A patient lift stands on a load-measuring pin, which reads correctly only while its mark points upright. This part stops the pin from turning.

- The pin lies level, 20 mm above the top of a 60 mm wide steel beam. That axis is the datum.
- Its head is 18 mm across with two level flats 14 mm apart. It starts at the face of the actuator's eye and is 12 mm long.
- A 3.5 mm lead leaves the head to the rear, 9 mm from the eye's face.
- Pin and lead come in from the rear, and the pin's 30 mm shank then slides endways into the eye. A gusset stands 46.5 mm from the eye's face, beyond the head.
- The actuator's case overhangs 18 mm above the axis.
- Hold the angle within 3 degrees. The only load is the pin's friction.
- Indoor use, 120 a year.

The head has flats, so a plain fork is enough. I cut it from 4 mm S235 plate by laser and weld its lower edge to the beam. It stands between the eye's face and the lead, which leaves about 7 mm to work in.

The jaws are 14.4 mm apart on the 14 mm flats. With 0.2 mm a side, the head can turn about 2 degrees before its corners touch. The mouth is open to the rear, so that the shank can come in sideways. Into a closed hole the pin would have to be worked in aslant, for it can't start straight: it is 42 mm long with its head, and the plate's far face is 5.5 mm from the eye, so that takes 47.5 mm, 1 mm more than the gusset leaves. The slot runs 10.5 mm past the axis, so the 9 mm radius of the head never bottoms.

The plate rises 35 mm from the beam, 15 above the axis, and stays under the actuator's case. The upper jaw is 7.8 mm deep, ample for friction alone.

The part in build123d (millimetres):

```python
"""Pin keeper. Its jaws hold the load pin by the flats of its head, so that the pin measures upright. They are open to the rear, where pin and lead come in.
The origin lies on the beam's top, 20 mm straight below the pin's axis: x runs to the rear, y up, and z along the pin, away from the eye. The face at z = 0 stands 1.5 mm off the eye."""

import math
from build123d import *

X, Y, Z = Vector(1, 0, 0), Vector(0, 1, 0), Vector(0, 0, 1)
RAIL_Z = 135
BEAM = 60
BEAM_TOP = RAIL_Z + BEAM / 2
ACTUATOR_Z = 185
PIN_FLATS = 14
KEEPER_T = 4


def block(xs, ys, zs, r=0, along=Axis.Z, mode=Mode.ADD):
    """A box between limits, with its edges along one axis rounded."""
    low, size = zip(*((min(v), abs(v[1] - v[0])) for v in (xs, ys, zs)))
    box = Solid.make_box(*size, Plane(low))
    add(box.fillet(r, box.edges().filter_by(along)) if r else box, mode=mode)


def pocket(xs, ys, zs, r=0, along=Axis.Z):
    block(xs, ys, zs, r, along, Mode.SUBTRACT)


def path_through(points, closed=False):
    """Lines through points (u, v), with an arc at each one that is given as (u, v, radius)."""
    spots, corners = [Vector(p[0], p[1]) for p in points], []
    for k, p in enumerate(spots):
        if len(points[k]) < 3:
            corners.append([p])
            continue
        a, b, r = (spots[k - 1] - p).normalized(), (spots[(k + 1) % len(spots)] - p).normalized(), points[k][2]
        half = math.acos(a.dot(b)) / 2
        corners.append([p + a * (r / math.tan(half)), p + (a + b).normalized() * (r / math.sin(half) - r), p + b * (r / math.tan(half))])
    edges = []
    for k, corner in enumerate(corners):
        if len(corner) == 3:
            edges.append(Edge.make_three_point_arc(*corner))
        if closed or k + 1 < len(corners):
            edges.append(Edge.make_line(corner[-1], corners[(k + 1) % len(corners)][0]))
    return Wire(edges)


def outline(points):
    return Face(path_through(points, closed=True))


def prism(points, along, limits, mode=Mode.ADD):
    """An outline in (y, z), (x, z) or (x, y), extruded along "x", "y" or "z" between limits."""
    plane, way = {"x": (Plane.YZ, X), "y": (Plane.XZ, Y), "z": (Plane.XY, Z)}[along]
    extrude(Pos(way * limits[0]) * (plane * outline(points)), limits[1] - limits[0], dir=way, mode=mode)


def about(half, middle=0):
    return middle - half, middle + half


rise = ACTUATOR_Z - BEAM_TOP
with BuildPart() as keeper:
    prism([(-22, 0), (12, 0), (12, rise + 15, 3), (-22, rise + 15, 8)], "z", (0, KEEPER_T))
    pocket((-10.5, 20), about(PIN_FLATS / 2 + 0.2, rise), (0, KEEPER_T), 2)

result = keeper.part
```
